Halfway up each post of a wall-mounted load port, an M5 x 50 set screw is run up against the tool's wall to steady the post. This part holds that screw. Sizes count from the screw's axis.
- Post: aluminium, with a flat painted front face and a 5.5 hole for the screw. It reaches at least 23 to either side.
- Screw: turned by a key from the front and locked by a nut 8 across flats, which bears on this part.
- Load: at worst 190 N along the screw from the port's weight, pushing the part off the post. The wall bolt below it is tightened only lightly.
- Wall bolt: its 16 mm washer is centred 33 below and may sit up to 6.5 higher. It must stay free.
- Cover: its cut-out leaves 25 above the axis and 21 ahead of the post.
- Indoors, dry, 20 to 25 °C.
- Quantity: 400 a year.

A small plate with one thread in the middle does this job. It is laser-cut from 5 mm stainless steel and then tapped. Stainless needs no paint, which would have to be kept out of the thread.

The M5 thread runs through all 5 mm, about six turns. An M4 screw 11 mm to each side holds the plate to the post, and there the screw heads clear the lock nut. Between these screws the plate is a short beam: 190 N x 22 mm / 4 = 1,045 N mm. Beside the threaded hole 6 mm of width is left, so the stress is 1,045 / (6 x 5² / 6) = 42 MPa, which leaves a reserve for the light pull of the wall bolt.

The outline is 11 x 33 mm with round ends. Its lower end lies 16.5 below the axis. The washer of a wall bolt at the top of its slot reaches to 18.5 below, so 2 mm stay free.

The part in build123d (millimetres):

```python
"""Jack plate. Carries the middle jack screw, which is run up to the tool's wall once the upper and lower ones have set the port upright."""

from math import acos, sin, tan
from build123d import *

CLEARANCE = {2.5: 2.9, 3: 3.4, 4: 4.5, 5: 5.5, 6: 6.6, 8: 9}
CAP_HEAD = {2.5: 4.5, 3: 5.5, 4: 7, 5: 8.5, 6: 10}


def both(v, about=0):
    return about - v, about + v


def grid(us, vs):
    return [(u, v) for u in us for v in vs]


def rect(u0, u1, v0, v1, r=0):
    return [(u0, v0, r), (u1, v0, r), (u1, v1, r), (u0, v1, r)]


def centred(width, height, r=0, about=(0, 0)):
    return rect(*both(width / 2, about[0]), *both(height / 2, about[1]), r)


JACK_PITCH = 11
JACK_T = 5
CUT = Mode.SUBTRACT
FROM_FOOT = (Align.CENTER, Align.CENTER, Align.MIN)
WAY = {"+x": (1, 0, 0), "-x": (-1, 0, 0), "+y": (0, 1, 0), "-y": (0, -1, 0), "+z": (0, 0, 1), "-z": (0, 0, -1)}
ORIGIN = [(0, 0, 0)]


def on_z(z, points):
    return [(u, v, z) for u, v in points]


def seat(point, way="+z", x=None):
    """A place whose z points along way."""
    z = Vector(WAY.get(way, way))
    return Plane(point, WAY.get(x, x) or ((0, 1, 0) if abs(z.X) > 0.01 else (1, 0, 0)), z).location


def seats(points, way="+z", x=None):
    return [seat(p, way, x) for p in points]


def outline(corners):
    """A face through the corners (u, v) or (u, v, radius)."""
    points, edges, ends = [Vector(*c[:2]) for c in corners], [], []
    for k, (p, corner) in enumerate(zip(points, corners)):
        radius = corner[2] if len(corner) > 2 else 0
        if not radius:
            ends.append((p, p))
            continue
        back, on = (points[k - 1] - p).normalized(), (points[(k + 1) % len(points)] - p).normalized()
        half = acos(back.dot(on)) / 2
        ends.append((p + back * (radius / tan(half)), p + on * (radius / tan(half))))
        edges.append(Edge.make_three_point_arc(ends[-1][0], p + (back + on).normalized() * (radius / sin(half) - radius), ends[-1][1]))
    edges += [Edge.make_line(a[1], b[0]) for a, b in zip(ends, ends[1:] + ends[:1]) if (a[1] - b[0]).length > 1e-6]
    return Face(Wire(edges))


def slab(corners, axis, start, end, mode=Mode.ADD):
    """Extrudes an outline along an axis. Its corners are (y, z) for x, (x, z) for y and (x, y) for z."""
    plane = {"x": Plane.YZ.offset(start), "y": Plane.XZ.offset(-start), "z": Plane.XY.offset(start)}[axis]
    extrude(plane * outline(corners), end - start, dir=WAY["+" + axis], mode=mode)


def rod(d, points, way, length, mode=Mode.ADD):
    with Locations(*[Plane(p, z_dir=WAY.get(way, way)) for p in points]):
        Cylinder(d / 2, length, align=FROM_FOOT, mode=mode)


def drill(d, points, way, depth):
    rod(d, points, way, depth, CUT)


def clear(m, points, way, depth, bore=0, sunk=False):
    """Clearance holes for M screws: plain, counterbored so deep, or countersunk."""
    drill(CLEARANCE[m], points, way, depth)
    if bore:
        drill(CAP_HEAD[m] + 1, points, way, bore)
    if sunk:
        with Locations(*seats(points, way)):
            Cone(1.12 * m, m / 2, 0.62 * m, align=FROM_FOOT, mode=CUT)


def tap_through(m, points, way, depth):
    """M threads that run out into the open."""
    drill(m, points, way, depth)


width = 11
with BuildPart() as p:
    slab(centred(width, 2 * JACK_PITCH + width, width / 2), "z", 0, JACK_T)
    tap_through(5, ORIGIN, "+z", JACK_T)
    clear(4, on_z(0, grid([0], both(JACK_PITCH))), "+z", JACK_T)

result = p.part
```
